- Carries a magnetic ring that shows a robot motor's angle, and holds down the spring of a slipping clutch.
- Datum: the motor shaft's end face (z = 0); z points away from the motor.
- Shaft tail: M17 × 0.5 up to z = -1.5, then a plain pilot of 16.47 mm; bored to 14 mm. Two flats, 16 mm apart, cut through thread and pilot.
- Clutch: its top washer ends at z = -3.8. On it stand a wave spring, 20.5 mm bore, 280 N, and a shim, 20 × 28 × 0.5 mm, whose upper face lies at z = -0.8.
- Magnetic ring: 27 × 37 × 1.5 mm, bonded. Its reader is at z = 4.2 and needs a 0.6 mm gap.
- Another hub turns inside: 12.6 mm through the shaft's end, 24 mm from z = 1.0, 24.6 mm from z = 2.1.
- Comes off for service. Turns at up to 6,060 rpm.
- 15,000 a year.

One part can be both nut and ring carrier, as both jobs lie at the shaft's end. It screws down until a 0.5 mm lip meets the end face. Spring height and reader gap then follow from turned lengths, not from how hard someone tightens.

The thread engages for only 2 mm, four turns, less about a fifth at the shaft's flats. Tightened with 2 N m, it carries nearly 700 N, the spring's 280 N included. That is only some 11 MPa in shear, which aluminium would bear too. The hub is 42CrMo4 because so fine a thread would wear in aluminium each time it comes off. Past the thread a 16.5 mm bore fits the shaft's pilot and centres the magnetic ring better than a thread could.

A boss of 19.9 mm guides shim and spring. The ring's seat is at z = 2.1, which puts its top 0.6 mm below the reader. A rim 1 mm high centres it. Inside the rim the hub is recessed to 25.36 mm, leaving about 0.4 mm round the other ring.

There is no room for a hexagon, so two 1.5 mm holes take a pin spanner. It is turned from tempered bar, drilled and blackened.

The part in CadQuery (millimetres):

```python
"""Motor encoder hub."""

import cadquery as cq

BOND = 0.04
LEAD_IN = 0.3
SHAFT_THREAD = (17, 0.5)  # diameter, pitch
TAIL_BEARING = (679, 9, 14, 4.5)
TAIL_BORE = TAIL_BEARING[2]
HUB_LIP = 0.5
BRAKE_SEAT = 2
WASHER = 1.2
STAR = 1
HUB_Z = 5.7
STAR_Z = BRAKE_SEAT + WASHER
BRAKE_WAVE_Z = STAR_Z + STAR + WASHER
BRAKE_WAVE_FITTED = 2.5
SHIM, SHIM_Z = (20, 28, 0.5), BRAKE_WAVE_Z + BRAKE_WAVE_FITTED  # DIN 988
SHAFT_TOP = 9.2
MAGNET_Z = 11.3
THREAD_TOP, THREAD_CLEAR = 7.7, 0.7  # ends in a pilot of its core size; male and female run on past each other
SPANNER_HOLE = 1.5
SPANNER_CIRCLE = 11.3
MOTOR_RING = (13.5, 18.5)


def threaded_bore(thread, top):
    """The inside of an encoder hub, from its stop down to its mouth."""
    d, pitch = thread
    core = d - pitch
    end = THREAD_TOP + THREAD_CLEAR
    return [(core / 2, top), (core / 2, end), (d / 2, end), (d / 2, HUB_Z)]


def motor_hub_profile():
    pilot, r, boss, back = MOTOR_RING[0] - BOND / 2, MOTOR_RING[1], SHIM[0] / 2 - 0.05, SHIM_Z + SHIM[2]
    return [
        (boss - LEAD_IN, HUB_Z), (boss, HUB_Z + LEAD_IN),
        (boss, back),
        (r - 1, back), (r, back + 1),
        (r, MAGNET_Z),
        (pilot, MAGNET_Z),
        (pilot, MAGNET_Z + 1 - 0.2), (pilot - 0.2, MAGNET_Z + 1),
        (pilot - 0.8, MAGNET_Z + 1),
        (pilot - 0.8, SHAFT_TOP + HUB_LIP),
        (TAIL_BORE / 2, SHAFT_TOP + HUB_LIP),
        (TAIL_BORE / 2, SHAFT_TOP),
        *threaded_bore(SHAFT_THREAD, SHAFT_TOP),
    ]


def make_motor_hub():
    """The nut of the clutch: a pin spanner screws it down to its lip with 2 N m, while a sleeve spread in the shaft's bore holds against it.
    Here z = 0 lies 9.2 below the shaft's end face."""
    hub = cq.Workplane("XZ").polyline(motor_hub_profile()).close().revolve(360, (0, 0, 0), (0, 1, 0))
    spanner_holes = (
        cq.Workplane("XY")
        .polarArray(SPANNER_CIRCLE, 0, 360, 2)
        .circle(SPANNER_HOLE / 2)
        .extrude(MAGNET_Z)
    )
    return hub.cut(spanner_holes)


result = make_motor_hub()
```
